Thread leaves a fly-tying bobbin holder through this slender tube, which the tyer steers round the hook. Heights are from the floor of its seat in the grip.

- Seat: 2.45 mm bore, 12 mm deep, with a 1.7 mm thread hole through its floor.
- A hard thread bush closes the far end. Its rim rests on the tube at 41.6 mm. Its shank is 1.7 mm across and 3 mm long, and its inner mouth is 1.4 mm wide.
- A threader needs 0.8 mm of clear passage.
- Thread enters from the seat's end and must not catch on an edge.
- A breaking thread pulls 10 N sideways at 43.5 mm, which is 31.5 mm beyond the grip.
- Damp hands and acetone.
- Yearly need: 5,000.

Bending at the mouth of the seat governs. With 2.4 mm outside and a 1.2 mm bore, 10 N × 31.5 mm / 1.27 mm³ gives 250 MPa. Hard-drawn 304 capillary yields at 700 MPa or more, resists damp and comes as a stock section, so only the ends need work after sawing.

The outside leaves 0.025 mm all round in the seat for adhesive, and a 0.3 mm lead-in helps it enter. The thread's entry is rounded by 0.3 mm. That opens it to 1.8 mm, wider than the hole before it, so the thread meets no step.

At the far end a socket is drilled, because the shank is wider than the raw bore. It is 1.75 mm wide and 3.1 mm deep, 0.1 mm deeper than the shank, so the bush comes to rest on its rim. The wall there is 0.33 mm, but the moment is only 50 N mm, or about 51 MPa.

The model, in FreeCAD:

```python
"""Tube. Thread entry on z = 0."""

from math import radians, sqrt, tan

import FreeCAD as App
import Part
from FreeCAD import Vector

SEAT_L = 12
DRILL_POINT = 118
TUBE_D, TUBE_OUT = 2.4, 29.6
TUBE_BORE = 1.2
ENTRY_R, TUBE_LEAD = 0.3, 0.3  # rounded thread entry and lead-in for the seat
SOCKET_D, SOCKET_L = 1.75, 3.1  # drilled seat of the bush
TUBE_L = SEAT_L + TUBE_OUT


def point_length(d):
    """Length of a drill's point."""
    return d / 2 / tan(radians(DRILL_POINT / 2))


points = [
    Vector(TUBE_BORE / 2 + ENTRY_R, 0, 0),
    Vector((TUBE_D - TUBE_LEAD) / 2, 0, 0),
    Vector(TUBE_D / 2, 0, TUBE_LEAD),
    Vector(TUBE_D / 2, 0, TUBE_L),
    Vector(SOCKET_D / 2, 0, TUBE_L),
    Vector(SOCKET_D / 2, 0, TUBE_L - SOCKET_L),
    Vector(TUBE_BORE / 2, 0, TUBE_L - SOCKET_L - point_length(SOCKET_D - TUBE_BORE)),
    Vector(TUBE_BORE / 2, 0, ENTRY_R),
]
entry_mid = ENTRY_R * (1 - sqrt(0.5))
entry = Part.Arc(
    points[-1],
    Vector(TUBE_BORE / 2 + entry_mid, 0, entry_mid),
    points[0],
).toShape()
wall = Part.Face(Part.Wire(Part.makePolygon(points).Edges + [entry]))
tube = wall.revolve(Vector(0, 0, 0), Vector(0, 0, 1), 360)

result = tube
Part.show(result)
```
